A sealed double pane of about 14 kg sits behind the steel skin of a fridge door. We need what holds and seals it along each upright side; 4,000 a year.

The skin's window is 515 x 1515 mm. The glass is 555 x 1555 and centred on it, so it laps 20 behind the steel. Up to 1.5 mm is free between the two. Matching pieces run along top and bottom, and the four corners must close, because liquid foam is poured round the glass afterwards. Glass must not touch bare metal, and nothing should show in the window. The steel may be slightly wavy, the door gets slammed, and the outside is wiped with ethanol.

Bonding, sealing and cushioning in one layer suggests double-sided foam tape, cut from the roll. It is 1.2 thick, which keeps glass off steel and takes up waves in the sheet.

The lap is 20, and the tape takes 16 of it. It starts 2 outside the window's edge, where it can't be seen, and stops 2 short of the glass edge. Both ends are cut at 45 degrees, so each piece is 1519 long inside and 1551 outside and closes the corner against its neighbour. A square butt would seal too, but mitres make all four corners alike.

The tapes can't carry the glass for good by themselves. All four tapes cover about 66,000 mm², and a 14 kg pane hangs on them with 137 N, or 0.002 N/mm². That is little, but foam tape creeps, and the usual rule for a lasting load is 55 cm² per kg, here 77,000 mm². They are a seventh short. The poured polyurethane makes up for it, as it sets rigid under the glass: on the double pane's bottom edge, 555 x 24 mm, 137 N is 0.01 N/mm², and such foam bears over 0.1. Until it has set, the door must lie flat.

CAD program (OpenSCAD, mm):

```openscad
// Glazing tape stile.

$fn = 96;

T = 0.8;
WINDOW_H = 1515;
PANE_IN = 2;
TAPE_Y = [2, 18];

// One side of a frame, mitred at both ends; length is that of the opening's edge.
module strip(y, thickness, length) {
    linear_extrude(thickness)
        polygon([
            [-length / 2 - y[0], y[0]],
            [length / 2 + y[0], y[0]],
            [length / 2 + y[1], y[1]],
            [-length / 2 - y[1], y[1]]
        ]);
}

module tape_stile() {
    translate([0, 0, -PANE_IN])
        strip(TAPE_Y, PANE_IN - T, WINDOW_H);
}

tape_stile();
```
